Each wrist joint of a robot arm turns the next link through this flange. Zero is the running seam, positive into the joint. The reducer's output face is at z 1, with a Ø60 pilot and eight M3 threads on a 53 mm circle, first at 22.5°. Its fixed outer ring begins at z 6.5. A lip seal for Ø72 rubs on the flange from z 1.5 to 5.5. A cable tube is pressed into a Ø16 hole in the centre, up to its head at z −3. The next link is a socket, Ø72 and 10 mm deep from z 0 to −10. Ten M3 screws enter it radially at z −5.5, every 36° from 0°, reaching 6 mm or a little more inside its wall, and a Ø4 pin at 54°. Peak torque is 60 N m. Coolant splashes; 900 a year.

The radial M3 screws must hold in a thin rim. That points to 7075-T6, for strong threads. The flange is turned from bar.

A seal rubs on the outside, and for that the bare alloy is too soft: about 150 HB, where a lip seal's track wants 45 HRC, some 420 HB. On it the lip would wear a groove and in time let coolant into the joint. So the outside is hard anodised, 0.03 mm thick, and polished where the lip rubs, with threads and bores masked. Half the layer grows outward, which adds 0.03 mm to the diameter, so the outside is turned to Ø71.96 first. The model draws it finished, at Ø71.99.

Socket and seal share one nominal size, so a single Ø71.99 cylinder from z −10 to 5.5 serves as spigot and as seal track. It stops 1 mm short of the reducer's fixed ring.

A web 4 mm thick, from z −3 to 1, lies on the reducer's face. Above it a Ø60 recess centres the flange on the pilot. Below it the rim is 6 mm thick and tapped through, so the radial screws engage its whole depth. Peak torque asks 60 / (10 × 0.036) = 167 N of each by friction, and 283 N of each of the eight screws through the web.

The pin hole is Ø4.1, for an easy fit. The Ø16 bore through the web holds the cable tube.

CAD program (FreeCAD, mm):

```python
"""Small output flange."""

import math
import FreeCAD as App
import Part
from FreeCAD import Vector

RING_PLAY = 0.01  # the least play of a spigot or pilot in its socket, h6 in H6, taken off the spigot
LEAD = 0.5  # lead-in chamfer
EDGE = 0.3  # broken edge
CLEAR = {2: 2.4, 2.5: 2.9, 3: 3.4, 4: 4.5, 5: 5.5, 6: 6.6, 8: 9}
RING_D = 72
RING_DEPTH = 10
RING_INSET = 5.5
RING_COUNT = 10
RING_SCREW = 3
RING_RIM = 6
RING_PIN = 4
PIN_ANGLE = 54
PIN_PLAY = 0.1
GEAR_FACE = 1
COLLAR_TOP = 5.5
TUBE_SEAT = 16
WEB = 4
RACE = 60
OUTPUT_CIRCLE, OUTPUT_COUNT, OUTPUT_SCREW = 53, 8, 3
DISH = GEAR_FACE - WEB


def half_section(corners):
    """Half section of a turned piece. A corner is (diameter, z), with a third number a chamfer there."""
    points = [Vector(c[0] / 2, 0, c[1]) for c in corners]
    outline = []
    for i, corner in enumerate(corners):
        point = points[i]
        if len(corner) > 2:
            before = (points[i - 1] - point).normalize()
            after = (points[(i + 1) % len(points)] - point).normalize()
            outline += [point + before * corner[2], point + after * corner[2]]
        else:
            outline.append(point)
    return Part.Face(Part.makePolygon(outline + outline[:1]))


def turned(corners):
    return half_section(corners).revolve(Vector(0, 0, 0), Vector(0, 0, 1), 360)


def polar(radius, angle, z=0.0):
    return Vector(radius * math.cos(math.radians(angle)), radius * math.sin(math.radians(angle)), z)


def bolt_circle(d, count, z, start=0.0):
    """Mouths of axial holes."""
    return [polar(d / 2, start + k * 360 / count, z) for k in range(count)]


def radial(d, depth, angle):
    """Radial hole through the spigot's rim, from the outside inward."""
    return Part.makeCylinder(d / 2, depth + 0.5, polar(RING_D / 2 + 0.5, angle, -RING_INSET), polar(-1, angle))


def spigot_holes():
    """Threads and the pin hole through a spigot's rim."""
    depth = RING_RIM + 0.5
    threads = [radial(RING_SCREW, depth, k * 360 / RING_COUNT) for k in range(RING_COUNT)]
    return threads + [radial(RING_PIN + PIN_PLAY, depth, PIN_ANGLE)]


def flange_profile():
    spigot, rim = RING_D - RING_PLAY, RING_D - 2 * RING_RIM
    return [(TUBE_SEAT, DISH, EDGE), (rim, DISH), (rim, -RING_DEPTH, EDGE), (spigot, -RING_DEPTH, LEAD), (spigot, COLLAR_TOP, LEAD),
            (RACE, COLLAR_TOP, LEAD), (RACE, GEAR_FACE), (TUBE_SEAT, GEAR_FACE, EDGE)]


def flange_holes():
    mouths = bolt_circle(OUTPUT_CIRCLE, OUTPUT_COUNT, DISH - 0.5, 180 / OUTPUT_COUNT)
    return [Part.makeCylinder(CLEAR[OUTPUT_SCREW] / 2, WEB + 1, mouth) for mouth in mouths] + spigot_holes()


# The outside is drawn finished: turned 0.03 smaller in diameter, then hard anodised 0.03 thick, and polished under the seal's lip; threads and bores are masked
result = turned(flange_profile()).cut(flange_holes())
Part.show(result)
```
